This plate carries a robot's head, about 8 kg with its tilt drive, on the turning neck spindle. Three a year. Measure from the pan axis, with x across the head.

- **Below:** a spindle flange 62 mm across, with four M5 threads on a 48 mm circle at 45°. Its 27.95 mm spigot passes up through the plate and carries the wires.
- **Above:** two uprights, 10 mm thick, standing at x = ±37 mm. Each is fixed by M5 screws from below at y = ±16 mm.
- **Around:** a rain collar of 146 mm bore, whose inner ledge rests on the plate. It takes three M4 screws on a 126 mm circle, the first at 90°.
- **End stop:** fixed ribs under the plate lie at ±105°, are 10 mm wide and span radii of 49 to 67 mm. Their tops are 2 mm below it. The head must stop just past ±90°, against 10 N m.

Every feature here is a round hole straight through, so the plate is a plain disc of 6061-T6, milled. At 140 mm across it stays 3 mm clear inside the collar.

It is 8 mm thick. That gives the collar's M4 screws and the stop screw full threads in the plate itself, so no nuts hang over the ribs.

A 28 mm bore centres it on the 27.95 mm spigot, with a small chamfer at both mouths to start it straight. Spindle and uprights get 5.5 mm clearance holes.

The end stop is just an M5 screw from below, at 54 mm radius. Its 5 mm high head reaches 3 mm past the ribs' tops and meets them at about 95°. At 10 N m it takes 10 / 0.054 = 185 N.

The part in build123d (millimetres):

```python
"""Pan plate."""

import math
from functools import partial
from build123d import *

Z = Vector(0, 0, 1)
CLEAR = {2: 2.4, 2.5: 2.9, 3: 3.4, 4: 4.5, 5: 5.5, 6: 6.6, 8: 9}  # clearance holes, ISO 273


def polar(r, degrees):
    return r * math.cos(math.radians(degrees)), r * math.sin(math.radians(degrees))


def ring(d, count, start=0):
    return [polar(d / 2, start + 360 * k / count) for k in range(count)]


def both(points):
    """Points and their mirror images across the first coordinate; half an outline gives the whole."""
    return [*points, *((-p[0], *p[1:]) for p in reversed(points) if p[0])]


def inset(corners, by):
    """Corners (a, b, radius) of the outline that lies so far inside the given one."""
    points = [Vector(*c[:2]) for c in corners]
    sense = math.copysign(1, sum(p.cross(q).Z for p, q in zip(points, points[1:] + points[:1])))
    moved = []
    for k, p in enumerate(points):
        come, go = (p - points[k - 1]).normalized(), (points[(k + 1) % len(points)] - p).normalized()
        q = p + Z.cross(come + go) * (sense * by / (1 + come.dot(go)))
        r = corners[k][2] if len(corners[k]) > 2 else 0
        moved.append((q.X, q.Y, r and r - by * sense * math.copysign(1, come.cross(go).Z)))
    return moved


def rounded(corners, closed=True):
    """Lines and tangent arcs through corners (a, b, radius)."""
    points, turns = [Vector(*c[:2]) for c in corners], []
    for k, p in enumerate(points):
        if len(corners[k]) < 3 or not corners[k][2]:
            turns.append([p])
            continue
        back, on = (points[k - 1] - p).normalized(), (points[(k + 1) % len(points)] - p).normalized()
        r, half = corners[k][2], math.acos(back.dot(on)) / 2
        turns.append([p + back * (r / math.tan(half)), p + (back + on).normalized() * (r / math.sin(half) - r), p + on * (r / math.tan(half))])
    edges = []
    for k, turn in enumerate(turns):
        if len(turn) == 3:
            edges.append(Edge.make_three_point_arc(*turn))
        start = turns[(k + 1) % len(turns)][0]
        if (closed or k + 1 < len(turns)) and (start - turn[-1]).length > 1e-6:
            edges.append(Edge.make_line(turn[-1], start))
    return edges


def sketch(corners, by=0):
    return Face(Wire(rounded(inset(corners, by))))


def disc(d, at=(0, 0)):
    return Pos(*at) * Face(Wire.make_circle(d / 2))


def pad(face, start, end, on=Plane.XY, mode=Mode.ADD):
    """Extrudes a sketch, or a list of corners, between two heights over a plane."""
    extrude(on.offset(start) * (sketch(face) if isinstance(face, list) else face), end - start, dir=on.z_dir, mode=mode)


pocket = partial(pad, mode=Mode.SUBTRACT)


def pins(points, d, start, end, on=Plane.XY, mode=Mode.ADD):
    extrude([on.offset(start) * disc(d, p) for p in points], end - start, dir=on.z_dir, mode=mode)


holes = partial(pins, mode=Mode.SUBTRACT)
FRONT = Plane.XZ
PAN_STOP = (54, 0)
SPINDLE_SCREWS = ring(48, 4, 45)
PAN_PLATE_T = 8
COLLAR_D = 152
COLLAR_SCREWS = ring(126, 3, 90)
YOKE_X = 32
YOKE_T = 10
YOKE_BOLTS = (-16, 16)
YOKE_FEET = both([(YOKE_X + YOKE_T / 2, y) for y in YOKE_BOLTS])


def make_plate(outline, thickness, drilled=(), windows=()):
    """A flat piece on z = 0, with holes as (points, diameter)."""
    with BuildPart() as plate:
        pad(outline, 0, thickness)
        for points, d in drilled:
            holes(points, d, 0, thickness)
        for window in windows:
            pocket(window, 0, thickness)
    return plate.part


def lead_in(d, start, end, at=(0, 0)):
    """A bore with a chamfer at each mouth."""
    low, high = sorted((start, end))
    corners = [(0, low), (d / 2 + 0.3, low), (d / 2, low + 0.3), (d / 2, high - 0.3), (d / 2 + 0.3, high), (0, high)]
    revolve(Pos(*at) * (FRONT * sketch(corners)), Axis(at, Z), mode=Mode.SUBTRACT)


with BuildPart() as plate:
    add(make_plate(disc(COLLAR_D - 12), PAN_PLATE_T, [(SPINDLE_SCREWS + YOKE_FEET, CLEAR[5]), (COLLAR_SCREWS, 4), ([PAN_STOP], 5)]))
    lead_in(28, 0, PAN_PLATE_T)

result = plate.part
```
